- One of a pair that holds a drone's nose camera mount ahead of the battery box.
- Datum: centre of a 10 mm cross rail, x rearward, z up. The arm grips the rail.
- Box floor: underside at z 9, with M3 bolts down through it at x ±9.5 and a screw at x -21. A belly frame is clamped by the same bolts at z -12.
- A side stay is screwed on from below at x -74, z 1.
- Damper seat: lies on top at z 85, with M3 screws from above at x -139.5 and -129.
- The box's front is at x -30; leads run beside the arm.
- Load: 8 N down at x -138 in a 3 g landing. Stiffness matters more than strength.
- Left and right should be the same piece.
- Outdoors. 400 a year.

The arm must reach 145 mm forward and 85 mm up without joints that could work loose, so it is one profile milled from 6061 plate, 11 mm thick. It is even about its middle plane, so the same piece fits left and right.

At the rail it is a block 28 mm long with a slit. Of the two bolts that hold the floor and the frame, the rear one also draws it shut on the rail. From there an 8 mm deep beam runs forward under the floor. The landing load at 117 mm from the floor's screw makes 0.9 N m, or about 11 MPa beside that hole, so the depth serves stiffness.

A sloping riser about 8 mm thick leads to a flat nose, 21 mm long, for the seat. Two slots of 26 x 5.2 mm lighten the riser and leave 2.9 mm on each side.

CAD program (build123d, mm):

```python
"""Bracket arm. A saddle on the front rail that reaches forward and up to the front dampers.

The origin is the rail's centre and x points rearward, as in the brief, but here y is up and z runs along the rail.
"""

import math
from build123d import *

CLEAR = {2.5: 2.9, 3: 3.4, 4: 4.5}  # clearance holes
PITCH = {2.5: 0.45, 3: 0.5, 4: 0.7}
SLIT = 2
EDGE = 0.4  # lead-in chamfers
FIXED_Y = 54
TUBE_CLAMP_BOSS = 14.5
RAIL_Z = 115
RAIL_D = 10
EYE_T = 3
RAIL_Y = FIXED_Y + TUBE_CLAMP_BOSS + EYE_T / 2
SADDLE_T = 11
SADDLE_L = 28
SADDLE_BOLTS = 19
SADDLE_BOTTOM = 103
BOX_Z = 124
BOX_H = 74
SHEET_T = 2
BOX_TOP = BOX_Z + SHEET_T + BOX_H
BEAM_T, KNEE_Y, NOSE_Y, NOSE_L, NOSE_T, RISER_W = 8, -158, -215, 21, 6, 10.5
RISER_SLOT, RISER_SLOTS = (26, 5.2), (27, 61)  # their middles, up the riser from the knee
BEAM_SCREW_Y = -91
STAY_Y = -144
SEAT_SCREWS_Y = (-209.5, -199)
UP, DOWN = (0, 0, 1), (0, 0, -1)
HANGING = (Align.CENTER, Align.CENTER, Align.MAX)


def polar(r, degrees):
    return r * math.cos(math.radians(degrees)), r * math.sin(math.radians(degrees))


def facing(point, way=UP):
    """A place at point whose z runs along way."""
    return Plane(point, z_dir=way).location


def flat(points, z, way=UP):
    return [facing((x, y, z), way) for x, y in points]


def outline(*points):
    """A face in the XY plane; a third number rounds that corner."""
    face = Face(Wire.make_polygon([p[:2] for p in points]))
    for x, y, r in (p for p in points if len(p) > 2):
        face = face.fillet_2d(r, [min(face.vertices(), key=lambda v: math.hypot(v.X - x, v.Y - y))])
    return face if face.normal_at().Z > 0 else -face


def drill(d, depth, *places):
    """Holes that go in against each place's z."""
    with Locations(*places):
        Cylinder(d / 2, depth, align=HANGING, mode=Mode.SUBTRACT)


def tap_blind(d, depth, *places):
    drill(d, depth, *places)
    drill(d - PITCH[d], depth + 3 * PITCH[d], *places)


def lead_in(d, *places):
    with Locations(*places):
        Cone(d / 2, d / 2 + EDGE, EDGE, align=HANGING, mode=Mode.SUBTRACT)


def lead_ins(d, points, thickness):
    """At both mouths of bores through a piece that lies evenly about z = 0."""
    lead_in(d, *flat(points, thickness / 2), *flat(points, -thickness / 2, DOWN))


def saddle_cuts():
    """The rail's bore along z, a slit toward +x and two bolt holes along y."""
    drill(RAIL_D, SADDLE_T, Pos(0, 0, SADDLE_T / 2))
    lead_ins(RAIL_D, [(0, 0)], SADDLE_T)
    Box(SADDLE_L, SLIT, SADDLE_T, align=(Align.MIN, Align.CENTER, Align.CENTER), mode=Mode.SUBTRACT)
    drill(CLEAR[3], BOX_Z - SADDLE_BOTTOM, *[facing((x, BOX_Z - RAIL_Z, 0), (0, 1, 0)) for x in (-SADDLE_BOLTS / 2, SADDLE_BOLTS / 2)])


def side_view(y, z, *r):
    """A point of the aircraft's side view, in the bracket arm's frame."""
    return (y + RAIL_Y, z - RAIL_Z, *r)


ARM_TAPS = {"floor": [side_view(BEAM_SCREW_Y, BOX_Z), side_view(STAY_Y, BOX_Z)], "nose": [side_view(y, BOX_TOP) for y in SEAT_SCREWS_Y]}
KNEE, CHIN = Vector(side_view(KNEE_Y, BOX_Z - 2)), Vector(side_view(NOSE_Y, BOX_TOP - NOSE_T - 4))
RISER_LEAN = math.degrees(math.atan2(KNEE.X - CHIN.X, CHIN.Y - KNEE.Y))
RISER = Plane(KNEE, CHIN - KNEE, (*polar(1, 180 + RISER_LEAN), 0))  # its front face

back, front, beam, nose = -RAIL_Y + SADDLE_L / 2, -RAIL_Y - SADDLE_L / 2, BOX_Z - BEAM_T, BOX_TOP - NOSE_T
with BuildPart() as arm:
    corners = ((back, SADDLE_BOTTOM, 1), (back, BOX_Z, 1), (KNEE_Y + RISER_W - 2, BOX_Z, 4), (NOSE_Y + RISER_W - 3, nose, 3.2), (NOSE_Y + NOSE_L, nose, 1), (NOSE_Y + NOSE_L, BOX_TOP, 1),
               (NOSE_Y, BOX_TOP, 1), (NOSE_Y, nose - 4, 4), (KNEE_Y, BOX_Z - 2, 4), (KNEE_Y, beam, 1), (front, beam, 3.2), (front, SADDLE_BOTTOM, 1))
    extrude(outline(*[side_view(*p) for p in corners]), SADDLE_T / 2, both=True)
    saddle_cuts()
    with BuildSketch(RISER):
        with Locations(*[(at, 0) for at in RISER_SLOTS]):
            SlotOverall(*RISER_SLOT)
    extrude(amount=-RISER_W, mode=Mode.SUBTRACT)
    drill(3, BEAM_T, *[facing((x, y, 0), (0, 1, 0)) for x, y in ARM_TAPS["floor"]])
    drill(3, NOSE_T, facing((*ARM_TAPS["nose"][1], 0), (0, 1, 0)))
    tap_blind(3, NOSE_T, facing((*ARM_TAPS["nose"][0], 0), (0, 1, 0)))

result = arm.part
```
